Close the top of a robot's electrical cabinet. The cabinet's body is 2 mm steel sheet, and its opening measures 436 × 356 mm inside. Its front is open but for a narrow lip at each side, and there the door's gasket, 12 mm wide, presses on the roof's front edge from 4 to 16 mm below the top.

Seven cable glands go through the roof. Each has an M25 thread, a 32 mm head and a nut 30 mm across flats, and has to be tightened with a spanner. The units on the cabinet's back panel reach up to 215 mm from its rear wall, and the cables must drop in front of them. Fine dust settles on top all day and must not get in. The roof carries only the cables' weight. Plan for 100 a year.

A shallow tray closes the opening and gives its edges something to be welded to. It is laser-cut from 2 mm DC01, the same thickness as the body, so both heat evenly in welding. The outside measures 435 × 355 mm, for a gap of 0.5 mm on each side that the weld closes. At the full 436 × 356 mm there is no play in the opening, and a bend that runs a few tenths over can keep the tray out. All four edges are bent to 18 mm and point down into the cabinet, which leaves the top flat. The seams along the rear wall, the side walls and the two front lips and the open corners are then welded tight against dust. Between the lips the front edge has no wall to be welded to. Its face is flat from 4 to 18 mm below the top, so the door's gasket bears on it with its whole width and seals there. The gap sets this face back by 0.5 mm, which leaves the gasket 1.5 mm of its 2 mm squeeze.

The seven gland holes are 25.4 mm across and stand in one row, 260 mm from the cabinet's rear face. A nut's corner is 17 mm from its centre, so it stays well in front of the units at 215 mm, and the cables drop freely. At 50 mm spacing about 15 mm remains between nuts, enough for a spanner. The bent edges keep the thin sheet from sagging under the cables.

CAD program (build123d, mm):

```python
"""Cabinet roof, drawn upside down: z = 0 is its top face, with the origin in the middle, and y points to the cabinet's rear."""

from build123d import *

def grid(first, second):
    return [(u, v) for u in first for v in second]


SHEET, SHEET_R = 2, 2
CABINET_W = 440
CABINET_DEEP = 360
GLAND = 25
GLANDS = grid([-170 + 50 * k for k in range(7)], [260])
EARTH_STUD = 5  # unused here, as the roof has no earth stud
PX = (1, 0, 0)
PY = (0, 1, 0)
NZ = (0, 0, -1)
HANGS = (Align.CENTER, Align.CENTER, Align.MAX)


def on(way, spots, level=0):
    """Places on a face that looks along way, at that level; a spot gives the two other coordinates."""
    axis = [abs(v) for v in way].index(1)
    return [Location(Plane((*spot[:axis], level, *spot[axis:]), x_dir=PY if axis == 0 else PX, z_dir=way)) for spot in spots]


def holes(places, d, depth):
    with Locations(*places):
        Cylinder(d / 2, depth, align=HANGS, mode=Mode.SUBTRACT)


def outline(corners, plane=Plane.XY):
    """A sketch through corners (u, v) or (u, v, radius)."""
    with BuildSketch() as sketch:
        Polygon(*[c[:2] for c in corners], align=None)
        for u, v, radius in (c for c in corners if len(c) > 2):
            fillet(sketch.vertices().sort_by_distance((u, v, 0))[0], radius)
    face = sketch.face()
    return plane * (face if face.normal_at().Z > 0 else -face)


def folded(path, t, radius, plane=Plane.XY):
    """The section of a bent sheet about its centre line; a corner may give its own inner radius."""
    ways = [(Vector(b[:2]) - Vector(a[:2])).normalized() for a, b in zip(path, path[1:])]
    left, right = [], []
    for corner, before, after in zip(path, [ways[0], *ways], [*ways, ways[-1]]):
        mitre = Vector(-before.Y - after.Y, before.X + after.X) * (t / 2 / (1 + before.dot(after)))
        turn, r = before.cross(after).Z, corner[2] if len(corner) > 2 else radius
        for side, sign in ((left, 1), (right, -1)):
            point = Vector(corner[:2]) + mitre * sign
            side.append((point.X, point.Y, r if turn * sign > 0 else r + t) if abs(turn) > 1e-6 else (point.X, point.Y))
    return outline(left + right[::-1], plane)


def tray(w, h, flange, bottom=True):
    """A sheet panel on z = 0 with its edges bent up and open corners."""
    x, y, t, corner = (w - SHEET) / 2, (h - SHEET) / 2, SHEET / 2, SHEET + SHEET_R
    low = corner - h / 2 if bottom else -h / 2
    extrude(folded([(-x, flange), (-x, t), (x, t), (x, flange)], SHEET, SHEET_R, Plane.XZ.offset(-low)), h / 2 - corner - low, dir=PY)
    start = [(-y, flange), (-y, t)] if bottom else [(low, t)]
    extrude(folded([*start, (y, t), (y, flange)], SHEET, SHEET_R, Plane.YZ), w / 2 - corner, both=True)


LID_GAP = 0.5  # on each side, for the bends' tolerance; the weld closes it
LID_W, LID_DEEP, LID_FLANGE = CABINET_W - 2 * (SHEET + LID_GAP), CABINET_DEEP - 2 * (SHEET + LID_GAP), 18
glands = [(x, CABINET_DEEP / 2 - y) for x, y in GLANDS]
studs = ()

with BuildPart() as lid:
    tray(LID_W, LID_DEEP, LID_FLANGE)
    holes(on(NZ, glands), GLAND + 0.4, SHEET)
    if studs:
        holes(on(NZ, studs), EARTH_STUD, SHEET)

result = lid.part
```
